- Handle of a lever that a cook presses down to feed a vegetable cutter, often with wet or greasy hands.
- It sits on the end face of an aluminium arm, 26 wide and 28.5 high.
- A stainless M10 stud, 120 long, lies on the axis; 15 mm of it screws into the arm.
- Push: up to 150 N across the axis, at about the middle of the hand.
- The hand must not slide forward onto the arm and the hopper's rim, nor off the free end.
- Warm washing water, detergent and vegetable juice every day; it must not work loose or turn on the stud.
- 1,500 a year.

A full hand needs about 100 mm, so the grip is 114 mm long. It swells from 26 mm at the neck to 30 mm near the free end. That is a slope of only 1°, too little to keep a wet hand from slipping off: with the lever down the grip slopes 30° towards the cook, and half of a straight push down drives the hand outward. So the last 7 mm at the free end are a rounded collar, 40 mm across. It stands 5 mm proud of the grip and leaves the hand 100 mm between itself and the guard. At the arm a 68 mm guard stops the hand from sliding forward.

Round a 10 mm stud this leaves walls up to 10 mm thick. A thermoplastic would sink and form voids there. Bakelite cures solid, and stays hard in warm water. It is moulded directly over the stud, whose thread keeps it from pulling off. Against turning it has only its hold on the thread, which is to be tested.

The stud runs 105 mm into the grip, almost its whole length, so steel still backs the plastic if it cracks. Until then the bakelite, being much thicker, takes most of the bending inside the grip. Even all of it, 150 N x 50 mm = 7.5 N m at the neck, would stress the bakelite to less than 5 MPa. A recess, 11 to 12 mm wide, remains over its end.

The guard's back is coned so that it leaves the mould, and its edge is rounded to 1.5 mm. Its flat face seats on the arm. The collar's faces are coned too, and its edges are rounded to 2.5 mm.

The part in CadQuery (millimetres):

```python
"""Grip. From its face on the arm, along +z. The guard's back and the collar's faces are coned for draft"""

import cadquery as cq

GRIP_L, GRIP_D, GRIP_NECK, GUARD_D, GUARD_T = 114, 30, 26, 68, 5
GRIP_COLLAR_D, GRIP_COLLAR_T = 40, 7  # keeps a wet hand from slipping off the free end
STUD_D, STUD_L, STUD_IN = 10, 120, 15

section = (
    cq.Sketch()
    .polygon([
        (STUD_D / 2, 0), (GUARD_D / 2, 0), (GUARD_D / 2, GUARD_T - 1), (GRIP_NECK / 2, GUARD_T + 1.5), (GRIP_D / 2, GRIP_L - GRIP_COLLAR_T),
        (GRIP_COLLAR_D / 2, GRIP_L - GRIP_COLLAR_T + 1), (GRIP_COLLAR_D / 2, GRIP_L - 1), (6, GRIP_L),
        (5.5, STUD_L - STUD_IN), (STUD_D / 2, STUD_L - STUD_IN), (STUD_D / 2, 0),
    ])
    .vertices(">X")
    .fillet(1.5)
    .reset()
    .vertices(cq.selectors.BoxSelector((GRIP_NECK / 2 - 1, 0, -1), (GRIP_COLLAR_D / 2 + 1, GRIP_L, 1)))
    .fillet(2.5)
    .reset()
)

grip = cq.Workplane("XZ").placeSketch(section).revolve(360, (0, 0, 0), (0, 1, 0))

result = grip
```
